Our rotary axis needs a nose that joins its plain shaft to a screw-on chuck. Datum is the nose's rear face, which rests on an 18 mm shim in front of the bearing.

From behind, a shaft of 12.024 mm enters by 22.5 mm. It is to be pressed in, and has two opposed flats, 5.5 mm from the axis, centred 10 mm from the datum. In front, the chuck seats 30 mm from the datum with a hub of 28 mm. It has a register bore of 15 mm, 4.5 mm deep, then an M14 x 1 thread. The chuck's jaws pass 19.8 mm beyond the seat, and nothing may touch them.

The chuck is tightened with 8 N m, which must be held here, not through the shaft. The drive passes 2.4 N m, and the cutter pushes with 50 N up to 48 mm beyond the seat. Users change chucks often, among dust and chips. Yearly need: 600.

The chuck must run true to the shaft, so the fits do the centring: a reamed 12 mm bore, 0.024 mm tighter than the shaft, and a register of 14.98 mm in the chuck's 15 mm. The thread only pulls the chuck against its seat. Two opposed M5 screws on the shaft's flats lock the press fit; the 22 mm body gives them 5 mm of wall.

The part is turned from C45 and nickel-plated. A relief of 12.6 mm lets the thread run out. It is the weakest section of the nose, yet 50 N acting 44 mm in front of it gives only 2,200 / 196 = 11 MPa, because the nose is solid.

The nose is 19.5 mm long and stays 0.3 mm short of the jaws. For the 8 N m, two spanner flats of 19 mm run back 8 mm from the seat, then rise in a 3 mm radius that ends 10.6 mm from it. The shaft's end stops on the bore's floor at 22.5 mm.

CAD program (build123d, mm):

```python
"""Adapter sleeve."""

from math import radians, tan
from build123d import *

CARBIDE_POINT = 140
EDGE = 0.5  # lead-in on bores and shaft ends
BLOCK_L = 40
BEARING_FLANGE_T = 1.5
PRELOAD_GAP = 0.4
SHIM_T = 1
TOOTH_FACE = 12
BIG_HUB_L = 9.5
FLANGE_T = 1
SWAGE_H = 0.5
SPINDLE_D = 12
SPINDLE_L = 100
COLLAR_L = 8.6
SLEEVE_D, SLEEVE_L, SLEEVE_EDGE, SPANNER_AF, SPANNER_L, SPANNER_R = 22, 30, 0.8, 19, 11, 3
SLEEVE_SCREW_D = 5
SLEEVE_SCREW_Z = 10
SLEEVE_DRILL_D, SLEEVE_DRILL, SLEEVE_BORED_D, SLEEVE_REAM = 10, 23.5, 11.8, 22.2  # the spindle's end stops on the bored floor
NOSE_D = 14
NOSE_L, RELIEF_D, RELIEF_W, NOSE_EDGE = 19.5, 12.6, 2, 0.8
REGISTER_D, REGISTER_L, REGISTER_PLAY = 15, 4, 0.02
TEETH_Z = BIG_HUB_L + SWAGE_H + FLANGE_T
PULLEY_L = TEETH_Z + TOOTH_FACE + FLANGE_T + SWAGE_H
BLOCK_Z = PULLEY_L + COLLAR_L + PRELOAD_GAP + BEARING_FLANGE_T
SHIM_Z = BLOCK_Z + BLOCK_L + BEARING_FLANGE_T
SLEEVE_Z = SHIM_Z + SHIM_T
SLEEVE_SEAT_L = SPINDLE_L - SLEEVE_Z


def half_section(points):
    """A sketch of (radius, z) corners, to revolve about Z."""
    with BuildSketch(Plane.XZ) as section:
        with BuildLine():
            Polyline(*points, close=True)
        make_face()
    return section.sketch


def point_depth(d, point=CARBIDE_POINT):
    return d / 2 / tan(radians(point / 2))


r, bore, register, nose = SLEEVE_D / 2, SPINDLE_D / 2, (REGISTER_D - REGISTER_PLAY) / 2, NOSE_D / 2
relief, top = SLEEVE_L + REGISTER_L, SLEEVE_L + NOSE_L
with BuildPart() as sleeve:
    revolve(half_section([(bore + EDGE, 0), (r - SLEEVE_EDGE, 0), (r, SLEEVE_EDGE), (r, SLEEVE_L - EDGE), (r - EDGE, SLEEVE_L), (register, SLEEVE_L),
                          (register, relief - EDGE), (register - EDGE, relief), (RELIEF_D / 2, relief), (RELIEF_D / 2, relief + RELIEF_W), (nose, relief + RELIEF_W),
                          (nose, top - NOSE_EDGE), (nose - NOSE_EDGE, top), (0, top), (0, SLEEVE_DRILL + point_depth(SLEEVE_DRILL_D)),
                          (SLEEVE_DRILL_D / 2, SLEEVE_DRILL), (SLEEVE_DRILL_D / 2, SLEEVE_SEAT_L), (SLEEVE_BORED_D / 2, SLEEVE_SEAT_L),
                          (SLEEVE_BORED_D / 2, SLEEVE_REAM), (bore, SLEEVE_REAM), (bore, EDGE)]), Axis.Z)
    with BuildSketch(Plane.XZ):  # the spanner flats run out in a radius
        with Locations(*[(side * (SPANNER_AF + SLEEVE_D) / 2, SLEEVE_L) for side in (1, -1)]):
            RectangleRounded(SLEEVE_D, 2 * SPANNER_L, SPANNER_R)
    extrude(amount=r, both=True, mode=Mode.SUBTRACT)
    with Locations((0, 0, SLEEVE_SCREW_Z)):
        Cylinder(SLEEVE_SCREW_D / 2, SLEEVE_D, rotation=(0, 90, 0), mode=Mode.SUBTRACT)

result = sleeve.part
```
